A robot's rear frame has two parallel steel crossbars at the top. Short members join them into a stiff rectangle, and one of these also carries the radio antenna.

- Crossbars: steel tube, 13 mm outside, axes 92 mm apart. The member meets both at right angles, in the same plane.
- Antenna clamp: bored for 13 mm round, 44 mm long. It needs a straight, plain length between the crossbars.
- Antenna: 130 g and 480 mm tall, shaken at up to 5 g on rough ground.
- Outdoors, knocked about, hosed clean.
- 300 a year.

Shaking the antenna gives 0.13 x 9.81 x 5 x 0.24 = 1.5 N m, which stresses a 13 x 1.5 mm tube with about 11 MPa. Strength is no concern, so I take the clamp's 13 mm and mild steel tube, which saws cleanly and welds to the crossbars. The 1.5 mm wall is thick enough for TIG without burning through. The welded frame is powder coated as one.

Each end is coped to 13 mm, so it sits on the crossbar's round and locates itself in the jig. The saddles are 79 mm apart at their deepest. A full cope would leave thin horns reaching to the crossbar's middle. I saw the tube to 86 mm overall, which cuts those horns off 3 mm short, and the weld closes the small gap at each side.

CAD program (build123d, mm):

```python
"""Frame rung."""

from build123d import *

Y = Vector(0, 1, 0)
SIDE_VIEW = Location(Plane.XZ)
BOTH = (-1, 1)
CUT = Mode.SUBTRACT
BELOW = (Align.CENTER, Align.CENTER, Align.MAX)
LEAD_IN = 0.5
FRAME_X = (580, 672)
TUBE = 13
TUBE_WALL = 1.5


def facing(point, out):
    return Location(Plane(point, z_dir=out))


def drill(points, out, d, depth):
    """Plain holes into the face that looks along out."""
    with Locations(*[facing(p, out) for p in points]):
        Cylinder(d / 2, depth, align=BELOW, mode=CUT)


def outline(*points):
    """A face through corners (x, y) or (x, y, radius)."""
    face = Face(Wire.make_polygon([p[:2] for p in points]))
    for x, y, *radius in points:
        if radius:
            face = face.fillet_2d(radius[0], [face.vertices().sort_by_distance((x, y, 0))[0]])
    return face if face.normal_at().Z > 0 else -face


def turned(outside, inside=(), edge=LEAD_IN):
    """Revolves steps (diameter, from z, to z) about z, with a lead-in at both ends of outside and bore."""
    def side(steps, way):
        points = [(d / 2, z) for d, z0, z1 in steps for z in (z0, z1)]
        (r0, z0), (r1, z1) = points[0], points[-1]
        return [(r0 + way * edge, z0), (r0, z0 + edge), *points[1:-1], (r1, z1 - edge), (r1 + way * edge, z1)] if edge else points
    bore = side(inside, 1) if inside else [(0, outside[0][1]), (0, outside[-1][2])]
    revolve(outline(*side(outside, -1), *bore[::-1]).moved(SIDE_VIEW), Axis.Z)


def frame_tube(start, end):
    turned([(TUBE, start, end)], [(TUBE - 2 * TUBE_WALL, start, end)], 0)


half = (FRAME_X[1] - FRAME_X[0]) / 2
with BuildPart() as rung:
    frame_tube(3 - half, half - 3)
    drill([(0, TUBE, s * half) for s in BOTH], Y, TUBE, 2 * TUBE)

result = rung.part
```
